This sleeve forms the ports of a small air valve that reverses a shaker conveyor. A hardened spool, 7.99 mm in diameter and without seals, slides 3 mm up and down in it.

Heights are from the body's underside. The body's bore is 14 mm, with its floor at 2.5 and ports at 12 (supply), 19.5 (cylinder) and 27 (vent). Above 32.5 it widens into a room with pilot air, which must reach the top of the spool; the spool's upper land ends at 35 when it is up. A rubber pad under the screwed cap, its face at 38, is available to hold the sleeve. Round the pad the cap has a skirt, 15 mm in bore, that reaches down to 35. At the bottom the spool lands on a rubber ring, 12 x 2 mm, that needs a seat.

Air is at 6 bar and oiled. The cylinder port fills a 32 mm cylinder, whose piston should not much exceed 1 m/s. 600 a year.

The spool has no seals, so its fit decides the leakage. I turn the sleeve in brass and hone its 8 mm bore last, to suit its own spool; the two stay a pair.

- The outside is 13.9 mm. Four O-ring grooves separate the three ports, 1.2 mm deep in the bore for a 1.5 mm cord.
- At each port a 3.5 mm wide groove spreads the air round the sleeve, so it can go in at any angle. The wall left under the grooves is 1.8 mm.
- Supply and vent have 3 mm cross holes. The cylinder port has a pair of 1.6 mm, 4.0 mm² together, which I estimate hold the piston to about 1 m/s at 6 bar; to be tested.
- A 12 mm neck with 2 mm holes at height 36.2 lets pilot air onto the spool.
- At 35.8 mm long, it presses 0.3 mm into the pad and is held down without a thread.

The model, in build123d:

```python
"""Valve sleeve. Its lower end is at z = 0, which is height 2.5 above the body's underside; the constants ending in _Z or _ZS are heights from that underside."""

import math
from collections import namedtuple
from build123d import *

Groove = namedtuple("Groove", "d z width")  # diameter of its floor, where it starts, width
EDGE = 0.5  # broken edges and small lead-ins
SLIP = 0.1  # play of a spigot that only carries a seal
CORD_GROOVE = 2
CORD_DEPTH = 1.2
BODY_H = 40
ROD_D = 20
VALVE_BORE = 14
VALVE_FLOOR = 2.5
SUPPLY_Z, PORT_PITCH, PORT_GROOVE_W = 12, 7.5, 3.5
WORK_Z, VENT_Z, PILOT_Z = SUPPLY_Z + PORT_PITCH, SUPPLY_Z + 2 * PORT_PITCH, 36.2
BUMPER_D = 12
BUMPER_T = 2
PAD_SQUEEZE = 0.3
PAD_Z = BODY_H - BUMPER_T
SLEEVE_RING_ZS = [SUPPLY_Z + (k - 0.5) * PORT_PITCH for k in range(4)]
SLEEVE_L, SLEEVE_SHOULDER, SLEEVE_NECK, SLEEVE_BORE = PAD_Z + PAD_SQUEEZE - VALVE_FLOOR, 30.5, 12, 8
SLEEVE_OUTLINE = [(VALVE_BORE - SLIP, 0, 0.3), (VALVE_BORE - SLIP, SLEEVE_SHOULDER), (SLEEVE_NECK, SLEEVE_SHOULDER), (SLEEVE_NECK, SLEEVE_L, 0.3)]
SLEEVE_GROOVES = [Groove(VALVE_BORE - 2 * CORD_DEPTH, z - VALVE_FLOOR - width / 2, width)
                  for zs, width in ((SLEEVE_RING_ZS, CORD_GROOVE), ((SUPPLY_Z, WORK_Z, VENT_Z), PORT_GROOVE_W)) for z in zs]
SLEEVE_HOLES = [(3, SUPPLY_Z), (1.6, WORK_Z), (3, VENT_Z), (2, PILOT_Z)]  # diameter and height; the small pair should hold the piston to about 1 m/s at 6 bar, by estimate


def corners(outline):
    """An outline with its chamfers drawn out, without the end points on the axis."""
    points, out = [(0, outline[0][1]), *outline, (0, outline[-1][1])], []
    for before, (d, z, *size), after in zip(points, points[1:], points[2:]):
        if not size:
            out.append((d, z))
            continue
        for other in (before, after):
            run = math.hypot((other[0] - d) / 2, other[1] - z)
            out.append((d + (other[0] - d) * size[0] / run, z + (other[1] - z) * size[0] / run))
    return out


def section(points):
    """The half section through these (diameter, z) points."""
    with BuildSketch(Plane.XZ) as sketch:
        with BuildLine():
            Polyline([(d / 2, z) for d, z in points], close=True)
        make_face()
    return sketch.sketch


def solid_section(outline):
    return section([(0, outline[0][1]), *corners(outline), (0, outline[-1][1])])


def cut_groove(groove, to_d):
    """A square groove from its floor to the given diameter."""
    far = groove.z + groove.width
    revolve(section([(groove.d, groove.z), (to_d, groove.z), (to_d, far), (groove.d, far)]), Axis.Z, mode=Mode.SUBTRACT)


def cut_bore(at, along, outline):
    """A stepped hole; its outline is (diameter, depth) from the mouth."""
    revolve(Plane(at, z_dir=along) * solid_section(outline), Axis(at, along), mode=Mode.SUBTRACT)


def mouth(d, size=EDGE, depth=0):
    return [(d + 2 * size, depth), (d, depth + size)]


ORIGIN, UP, DOWN = (0, 0, 0), (0, 0, 1), (0, 0, -1)


def cross_hole(d, z):
    with Locations((0, 0, z)):
        Cylinder(d / 2, ROD_D, rotation=(0, 90, 0), mode=Mode.SUBTRACT)


with BuildPart() as sleeve:
    revolve(solid_section(SLEEVE_OUTLINE), Axis.Z)
    for groove in SLEEVE_GROOVES:
        cut_groove(groove, VALVE_BORE)
    cut_bore(ORIGIN, UP, [*mouth(BUMPER_D, 0.2), (BUMPER_D, BUMPER_T), (SLEEVE_BORE, BUMPER_T), (SLEEVE_BORE, SLEEVE_L)])
    cut_bore((0, 0, SLEEVE_L), DOWN, mouth(SLEEVE_BORE, 0.3))
    for d, z in SLEEVE_HOLES:
        cross_hole(d, z - VALVE_FLOOR)

result = sleeve.part
```
